A toy quadcopter's battery slides in from the tail, and this is the lower half of its pack. The datum is the top of the bay's floor, on the centreline at the power header's face; y runs to the tail. The bay is 28.6 mm wide, its 1 mm floor ends at y = 66.7, and a 14 mm wide slot in it has its catch edge at 64.3. Tail-side of that edge a 7.8 mm wide gap runs to the end. The header's blades, within a 9.2 × 5 mm socket, are 5.9 mm up. An 11.8 mm wide cradle round the header ends at y = 1.1 and stops the pack's nose. The pack holds a cell of 25 × 42 × 7 mm on 1 mm tape, and a 25.4 × 15 mm board whose underside is 2.6 mm up, with a micro-USB socket at the +x side at y = 7.5. A lid is welded on 8.6 mm up. A child must free and pull the 21 g pack with one hand, and it must stay in during a fall; 200,000 a year.

One finger has to release the latch and draw the pack out, so both features sit together under the tail. The case is moulded in ABS, with a 0.9 mm floor and 1 mm sides that carry the weld.

The latch is a tongue cut from the floor, 13 mm wide and 14.5 mm long, thickened to 1.3 mm at its root. Two barbs hang 0.9 mm down and overlap the bay's floor by 0.8 mm. Lifting them 1.3 mm strains the root by less than 1.5 × 1.3 × 1.3 / 13.5² = 1.4%. Two ribs on the tongue pass through the slot and the gap to the finger. Behind them a fixed lip, 16 mm wide and 6.1 mm deep, hangs past the floor's end to pull on.

The nose is bevelled by 1 mm to find the bay. Inside, two ribs carry the board and a third stops it when the header pushes. Notches for both sockets are open at the rim, so the core forms them.

CAD program (CadQuery, mm):

```python
"""Battery case. The brief's datum lies at (0, -11.1, 15) here; the axes run the same way."""

import math
import cadquery as cq

PACK_W, PACK_FRONT, PACK_REAR, PACK_BOW, PACK_Z, PACK_SPLIT, PACK_TOP, PACK_WALL = 28, -10, 56.8, 1.4, 15.1, 23.6, 25.9, 0.9
PACK_SIDE = 1  # the sides carry the weld, and are thicker than floor and roof
LATCH_W = 13
LATCH_ROOT = 39.5
LATCH_TIP = 54
LATCH_CATCH = 53
LATCH_BARB = 0.9
LATCH_GRIP = (6.6, 1.2, 3.9)
LATCH_ROOT_T = 1.3
PULL_LIP = (16, 1.3, 6.1)
BAY_FLOOR_END = 55.6
PACK_NOSE = 1
PACK_BOARD, PACK_BOARD_Y, PACK_BOARD_Z = (25.4, 15), -1.3, 17.6
PACK_SOCKET = (9.2, 7.5, 5)
USB_Y = -3.6
BOARD_T = 0.8


def pin(at, z0, z1, d, draft=1):
    """A round boss or hole, d across at z0, that narrows toward z1."""
    far = d - 2 * abs(z1 - z0) * math.tan(math.radians(draft))
    return cq.Solid.makeCone(d / 2, far / 2, abs(z1 - z0), cq.Vector(*at, z0), cq.Vector(0, 0, z1 - z0))


def oblong(at, size):
    return [(at[0] + i * size[0] / 2, at[1] + j * size[1] / 2) for i, j in ((1, 1), (-1, 1), (-1, -1), (1, -1))]


def prism(at, size, z0, z1, draft=1, radius=0):
    """An oblong rib, pad or pocket with this size at z0, that narrows toward z1."""
    by, wires = abs(z1 - z0) * math.tan(math.radians(draft)), []
    for z, inset in ((z0, 0), (z1, by)):
        corners = oblong(at, (size[0] - 2 * inset, size[1] - 2 * inset))
        wire = cq.Wire.makePolygon([cq.Vector(x, y, z) for x, y in corners], close=True)
        wires.append(wire.fillet2D(radius - inset, wire.Vertices()) if radius else wire)
    return cq.Solid.makeLoft(wires, True)


def bowed(z, half_width, front, rear, inset=0):
    """An oblong whose rear edge follows the tail."""
    w = half_width - inset
    wire = (
        cq.Workplane("XY", origin=(0, 0, z))
        .moveTo(w, rear - inset)
        .lineTo(w, front + inset)
        .lineTo(-w, front + inset)
        .lineTo(-w, rear - inset)
        .threePointArc((0, rear + PACK_BOW - inset), (w, rear - inset))
        .close()
        .val()
    )
    return wire.fillet2D(1.5 - inset, wire.Vertices())


def pack_form(way, inset=0):
    """The battery's case (way -1) or its lid (+1). Its nose is bevelled to find the bay."""
    far = (PACK_TOP if way > 0 else PACK_Z) - way * inset
    draft = lambda short: 0.012 * (abs(far - PACK_SPLIT) - short)
    levels = [
        (PACK_SPLIT - way * 0.5 * bool(inset), 0, 0),
        (far - way * PACK_NOSE, draft(PACK_NOSE), 0),
        (far - way * 0.3, draft(0.3), PACK_NOSE),
        (far, 0.38, PACK_NOSE),
    ]
    return cq.Solid.makeLoft(
        [bowed(z, PACK_W / 2, PACK_FRONT + nose, PACK_REAR, inset * PACK_SIDE / PACK_WALL + more) for z, more, nose in levels],
        True,
    )


def cut_pack_notches(body):
    """For the power socket in front and the micro-USB socket at the side."""
    return (
        body
        .cut(prism((0, PACK_FRONT), (PACK_SOCKET[0] + 0.3, 2.2), PACK_BOARD_Z + BOARD_T - 0.1, PACK_TOP, -0.6))
        .cut(prism((PACK_W / 2, USB_Y), (4, 8.6), PACK_BOARD_Z + BOARD_T - 0.3, PACK_TOP, -0.6))
    )


def make_battery_case():
    floor, board_rear = PACK_Z + PACK_WALL, PACK_BOARD_Y + PACK_BOARD[1] / 2
    case = cq.Workplane(obj=pack_form(-1))
    for k in range(-3, 4):  # grip ribs
        y = PACK_REAR + PACK_BOW * (1 - (5.2 * k / PACK_W) ** 2) - 0.25
        case = case.union(pin((2.6 * k, y), PACK_SPLIT, PACK_Z + 1, 1.3, 1))
    case = case.cut(pack_form(-1, PACK_WALL))

    for side in (1, -1):  # the board lies on two ribs and stops against a third
        case = case.union(prism((side * 6.2, PACK_BOARD_Y), (1.05, PACK_BOARD[1] + 0.4), floor - 0.3, PACK_BOARD_Z, 1))
    case = case.union(prism((0, board_rear + 0.6), (15, 1.1), floor - 0.3, PACK_BOARD_Z + BOARD_T, 1))
    case = cut_pack_notches(case)

    # The latch is a tongue of the floor, thick at its root. A finger presses its two ribs up with 3.5 N, which frees both barbs, and draws the battery out by the lip behind them.
    case = case.union(prism((0, BAY_FLOOR_END + 0.3 + PULL_LIP[1] / 2), PULL_LIP[:2], PACK_Z, PACK_Z - PULL_LIP[2], 1, 0.5))
    root = (
        cq.Workplane("YZ")
        .polyline([
            (LATCH_ROOT - 2.2, floor),
            (LATCH_CATCH - 5, floor),
            (LATCH_ROOT, PACK_Z + LATCH_ROOT_T),
            (LATCH_ROOT - 1.2, PACK_Z + LATCH_ROOT_T),
        ])
        .close()
        .extrude(LATCH_W / 2 + 0.4, both=True)
    )
    slit = (
        cq.Workplane("XY", origin=(0, 0, PACK_Z - 0.5))
        .polyline([
            (-LATCH_W / 2 - 0.8, LATCH_ROOT),
            (-LATCH_W / 2, LATCH_ROOT),
            (-LATCH_W / 2, LATCH_TIP),
            (LATCH_W / 2, LATCH_TIP),
            (LATCH_W / 2, LATCH_ROOT),
            (LATCH_W / 2 + 0.8, LATCH_ROOT),
            (LATCH_W / 2 + 0.8, LATCH_TIP + 0.8),
            (-LATCH_W / 2 - 0.8, LATCH_TIP + 0.8),
        ])
        .close()
        .extrude(2)
    )
    barbs = (
        cq.Workplane("YZ")
        .polyline([
            (LATCH_CATCH - 4.6, PACK_Z),
            (LATCH_CATCH - 2, PACK_Z - LATCH_BARB),
            (LATCH_CATCH, PACK_Z - LATCH_BARB),
            (LATCH_CATCH, PACK_Z),
        ])
        .close()
        .extrude(LATCH_W / 2 - 0.05, both=True)
    )
    case = case.union(root).cut(slit).union(barbs)
    case = case.cut(prism((0, LATCH_CATCH - 2), (LATCH_GRIP[0] + 1.4, 6), PACK_Z, PACK_Z - 2, 0))
    for y in (LATCH_TIP - 3.7, LATCH_TIP - 0.7):
        case = case.union(prism((0, y), LATCH_GRIP[:2], PACK_Z, PACK_Z - LATCH_GRIP[2], 2, 0.4))
    return case


result = make_battery_case()
```
